Between elbow and wrist of a small robot arm runs a straight hollow member. We need the middle piece of it, which joins two end flanges.

Datum: the shoulder of the first flange.
- The second flange's shoulder faces it at 276 mm. Both shoulders are Ø70, and the outside should run on flush.
- Each flange has a spigot of Ø66.6, 20 mm long, that reaches inside and is bonded.
- A Ø4 pin stands out of each spigot, 3 mm from its shoulder, both on the same side. They must set the angle between the flanges but not the length.
- Three leads pass through.
- Bending and twisting reach 70 N·m at peak.

Light weight counts, as the shoulder has to lift it. Yearly number: 150.

Drawn 6061-T6 tube of 70 × 2 mm already has the right outside, so it only needs sawing to 276 mm and work on its ends. It weighs about 0.31 kg.

The drawn bore of Ø66 is smaller than the spigots, so each end is bored to Ø66.8. That makes a true seat with 0.1 mm of adhesive all round. The seats are 21 mm deep for spigots of 20, so the tube's end lands on the shoulder and the spigot never bottoms. The saw cut and facing therefore set the length.

The wall left there is 1.6 mm. At 70 N·m it sees 70 000 / (π × 34.2² × 1.6) = 12 MPa, so strength isn't in question.

Each end has an open slot, 4.04 mm wide, on one side. It runs 0.5 mm past the pin, so the pin guides the angle and doesn't hold the tube off its shoulder.

The model, in build123d:

```python
"""Forearm tube."""

import math
from build123d import *

FOREARM = 320  # straight link, face to face
SLIP = 0.02  # between the pin and its slot, on each side
NOTCH_ROOM = 0.5  # behind the pin, so that it doesn't hold the tube off its shoulder
FORE_TUBE_R = 35
TUBE_WALL = 2
FORE_FLARE = (12, 22)
TUBE_LAP = 20
LAP_WALL, LAP_SKIM = 1.6, 0.3  # the wall that is left over a spigot, and what comes off the outside of an end that goes into a socket; this tube has no such end
LINK_PIN = (4, 6)
LINK_PIN_INSET = 3


def chamfered(corners):
    """Points of an outline whose corners are (r, z) or (r, z, chamfer)."""
    points = []
    for k, (r, z, *size) in enumerate(corners):
        if not size:
            points.append((r, z))
        for other in (corners[k - 1], corners[(k + 1) % len(corners)]) if size else ():
            share = size[0] / math.dist((r, z), other[:2])
            points.append((r + (other[0] - r) * share, z + (other[1] - z) * share))
    return points


def section(corners):
    """Half section of a turned piece."""
    with BuildSketch(Plane.XZ) as sketch:
        with BuildLine():
            Polyline(chamfered(corners), close=True)
        make_face()
    return sketch.sketch


def slot_between(a, b, width, z=0):
    with BuildSketch(Plane.XY.offset(z)) as slot:
        SlotCenterPoint((Vector(a) + Vector(b)) / 2, b, width)
    return slot.sketch


FORE_TUBE_LENGTH = FOREARM - 2 * FORE_FLARE[1]


def link_tube_corners(radius, length, in_elbow):
    """Each end is bored for a flange's spigot. With in_elbow, which this tube doesn't use, the first is turned outside for a socket instead."""
    bore, lap, skim, reach = radius - TUBE_WALL, radius - LAP_WALL, radius - LAP_SKIM, TUBE_LAP + 1
    start = [(bore, 0), (skim, 0, 0.3), (skim, reach), (radius, reach)] if in_elbow else [(bore, reach), (lap, reach), (lap, 0, 0.3), (radius, 0)]
    return [*start, (radius, length), (lap, length, 0.3), (lap, length - reach), (bore, length - reach)]


def tube_slots(length):
    """Two centres along the tube and a width each."""
    return [((0, end), (0, end + way * (LINK_PIN_INSET + NOTCH_ROOM)), LINK_PIN[0] + 2 * SLIP) for end, way in ((0, 1), (length, -1))]


radius = FORE_TUBE_R
length = FORE_TUBE_LENGTH
in_elbow = False

with BuildPart() as tube:
    revolve(section(link_tube_corners(radius, length, in_elbow)), Axis.Z)
    with BuildSketch(Plane.XZ):
        for slot in tube_slots(length):
            add(slot_between(*slot))
    extrude(amount=radius, mode=Mode.SUBTRACT)

result = tube.part
```
